A security cable locks a tripod camera through a 3 x 7 mm slot, and this part forms that slot behind a plastic side cover. From the slot's centre on the cover's inner face, the cover has an upright 5 x 9.2 mm opening with round ends, 2.1 mm deep; 1.5 mm behind that face, a metal cheek offers shoulders with 2.5 mm pins, 1.2 mm long, at 8.5 mm above and below, and a 9 mm hole in which the lock's bar turns. Tugs on the cable should go into the pins, the part is seen and touched outdoors, and 10,000 are wanted each year.

The slot must resist a lock's hardened bar, which would chew through plastic. Zinc casts the flange, collar, slot and countersunk screw holes in one shot, and black paint protects what shows.

The flange is 11 x 24 mm and 1.5 mm thick, so it fills the space between cover and cheek. Two M2 x 4 countersunk screws, on the pins' centres, hold it to the cheek and carry tugs there both ways. Smooth pins would take none of a straight outward pull and leave it to the plastic cover, and even sideways the collar would meet the plastic a few hundredths of a millimetre before the holes met the pins. The screws draw the flange onto the shoulders through 2.4 mm holes, and their heads centre it without play in 4.5 mm countersinks, flush under the cover. They go in before the cover does.

The cheek's designer is asked for M2 threads through both shoulders in place of the pins. Shoulder and cheek are 2.3 mm thick together, and the screws reach 4 - 1.5 = 2.5 mm past the flange, so they use the whole thread.

A collar 1.8 mm high fills the cover's opening and stops 0.3 mm below its rim, so the bar touches metal only. About 0.9 mm of zinc is left beside the slot. The lock's head rests on the cover's rim, so the bar has to reach 3.6 mm, through the 0.3 mm recess and 3.3 mm of metal, which should be tried with real locks.

The model, in CadQuery:

```python
"""Lock plate, drawn from the slot's centre on the cover's inner face: Y is up, and Z points into the cheek."""

import cadquery as cq

LOCK_MOUTH = (5, 9.2)
LOCK_SLOT, LOCK_COLLAR = (3, 7), 1.8  # Kensington security slot
LOCK_PLATE, LOCK_T, LOCK_SCREW_PITCH = (11, 24), 1.5, 17


def centred(size, r):
    """A rectangle about the origin, each corner rounded by r."""
    return cq.Sketch().rect(*size).vertices().fillet(r)


def make_lock_plate():
    # flange behind the cover
    plate = cq.Workplane("XY").placeSketch(centred(LOCK_PLATE, 1.5)).extrude(LOCK_T, taper=2)

    screws = [(0, -LOCK_SCREW_PITCH / 2), (0, LOCK_SCREW_PITCH / 2)]  # M2 x 4, into the cheek's shoulders
    holes = (
        cq.Workplane("XY", origin=(0, 0, LOCK_T))
        .pushPoints(screws)
        .circle(2.4 / 2)
        .extrude(-LOCK_T, taper=3)
    )
    # the heads lie flush under the cover
    heads = cq.Workplane("XY").pushPoints(screws).circle(4.5 / 2).extrude(1.2, taper=45)

    collar = (
        cq.Workplane("XY")
        .slot2D(LOCK_MOUTH[1] - 2 * 0.02, LOCK_MOUTH[0] - 2 * 0.02, 90)
        .extrude(-LOCK_COLLAR, taper=2)
    )
    slot = (
        cq.Workplane("XY", origin=(0, 0, -LOCK_COLLAR))
        .placeSketch(centred(LOCK_SLOT, 1.2))
        .extrude(LOCK_COLLAR + LOCK_T, taper=-2)
    )
    return plate.cut(holes).cut(heads).union(collar).cut(slot)


result = make_lock_plate()
```
